Children slide printed cards into a slot in front of a robot's rear housing. This part faces the housing's side of the slot in white, so that they find it. Sizes are in mm, from the housing's centre, at its inside floor.

- Housing in plan: two round ends centred at x ±21, joined by straight sides. Outer radius 19.4 at the floor, 19.6 at the top; wall 1.6.
- Slits through its front wall at x ±30.7, open at the top, 1.8 wide at the floor and 2.2 at the top. They reach back to 12.3 ahead of the centre.
- Lid inside the walls, fitted afterwards: underside 15.0 above the floor.
- Card guides in front, at x ±17: noses 21.3 ahead of the centre.
- Bosses inside, 5 across, at x ±29, 9.2 ahead.
- Cards and fingers push on it; no fixings may show.
- 50,000 a year.

The slits are open at the top and the lid comes later, so the liner can drop in and be trapped. No screw or glue is needed.

It is a white ABS moulding that follows the housing's front, 1.4 mm thick at its foot. At each end a web passes through a slit, and a hook turns inward behind the wall for 2.3 mm. The hooks clear the bosses inside. The liner is 14.9 mm high, which leaves 0.1 mm under the lid.

Its faces taper by 0.6 degrees for the mould. The housing widens toward its top, so the gap behind the liner stays near 0.25 mm all the way up. The front face stands 21.05 mm ahead of the centre at the foot and clears the guides' noses by 0.25 mm.

The part in FreeCAD (millimetres):

```python
"""Slot liner. The white plate on the housing's front; its ends hook through the slits.

Z is up and the front is toward -Y. The housing's centre, at its inside floor, is at (0, 32.7, 59.2) here."""

import math

import FreeCAD as App
import Part
from FreeCAD import Vector

THIN_WALL = 1.6
FIT_DRAFT = 0.6
PLAY = 0.2
EYE_X, EYE_Y = 21, 32.7
PLINTH_TOP = 57
HOUSING_HALF, HOUSING_TOP, HOUSING_FLOOR_T = 19.6, 75.8, 2.2
SLIT_X = 30.7
LINER_T = 1.4
PLATE_T = 1.6
HOUSING_FLOOR = PLINTH_TOP + HOUSING_FLOOR_T
PLATE_FOOT = HOUSING_TOP - PLATE_T

UP = Vector(0, 0, 1)
top = PLATE_FOOT - PLAY / 2
height = top - HOUSING_FLOOR
draft = height * math.tan(math.radians(FIT_DRAFT))


def mirrored(shape):
    return shape.mirror(Vector(0, 0, 0), Vector(1, 0, 0))


def stadium_wall(half, spread, angle):
    """Front of a stadium and its two bends, through angle; half grows by spread up to the top."""
    line = Part.makeLine(Vector(EYE_X, EYE_Y - half, HOUSING_FLOOR),
                         Vector(EYE_X, EYE_Y - half - spread, top))
    bend = line.revolve(Vector(EYE_X, EYE_Y, HOUSING_FLOOR), UP, angle)
    return [line.extrude(Vector(-2 * EYE_X, 0, 0)), bend, mirrored(bend)]


def closed(sides):
    """Solid within the side faces, closed at the floor and at the top."""
    edges = [e for f in sides for e in f.Edges if not e.Degenerated]
    ends = []
    for z in (HOUSING_FLOOR, top):
        rim = [e for e in edges if all(abs(v.Z - z) < 1e-6 for v in e.Vertexes)]
        ends.append(Part.Face(Part.Wire(Part.sortEdges(rim)[0])))
    solid = Part.Solid(Part.Shell(sides + ends))
    if solid.Volume < 0:
        solid.reverse()
    return solid


def block(half, spread, front, depth):
    """Block across the middle, with drafted ends."""
    points = [
        Vector(-half, front, HOUSING_FLOOR),
        Vector(half, front, HOUSING_FLOOR),
        Vector(half + spread, front, top),
        Vector(-half - spread, front, top),
    ]
    return Part.Face(Part.makePolygon(points + points[:1])).extrude(Vector(0, depth, 0))


face, back = HOUSING_HALF + 0.05, HOUSING_HALF - THIN_WALL - 0.35

# front half of the outer stadium, cut off at the ends
outer = face + LINER_T
rear = [
    Vector(-EYE_X - outer, EYE_Y, HOUSING_FLOOR),
    Vector(EYE_X + outer, EYE_Y, HOUSING_FLOOR),
    Vector(EYE_X + outer - draft, EYE_Y, top),
    Vector(-EYE_X - outer + draft, EYE_Y, top),
]
liner = closed(stadium_wall(outer, -draft, 90) + [Part.Face(Part.makePolygon(rear + rear[:1]))])
liner = liner.common(block(SLIT_X + LINER_T / 2, -draft, 0, 2 * EYE_Y))

# inside of the hooks, and the opening between them
liner = liner.cut(block(SLIT_X - 3, draft, EYE_Y - 18, 2 * HOUSING_HALF))
for x in (-EYE_X, EYE_X):
    liner = liner.cut(Part.makeCone(back - LINER_T, back - LINER_T + draft, height,
                                    Vector(x, EYE_Y, HOUSING_FLOOR)))

# room for the housing's wall; the draft rounds its corners toward the top
wall_x = SLIT_X - LINER_T / 2
reach = wall_x - EYE_X
face_angle = math.degrees(math.asin(reach / face))
back_angle = math.degrees(math.asin(reach / back))
face_corner = Vector(wall_x, EYE_Y - math.sqrt(face**2 - reach**2), HOUSING_FLOOR)
back_corner = Vector(wall_x, EYE_Y - math.sqrt(back**2 - reach**2), HOUSING_FLOOR)
slant = Vector(draft, 0, height)
face_line = Part.makeLine(face_corner, face_corner + slant)
back_line = Part.makeLine(back_corner, back_corner + slant)
end = [
    face_line.revolve(face_corner, UP, face_angle - 90),
    face_line.extrude(back_corner - face_corner),
    back_line.revolve(back_corner, UP, 90 + back_angle),
]
room = closed(
    stadium_wall(face, draft, face_angle)
    + stadium_wall(back, -draft, back_angle)
    + end
    + [mirrored(f) for f in end]
)
liner = liner.cut(room).removeSplitter()

result = liner
Part.show(result)
```
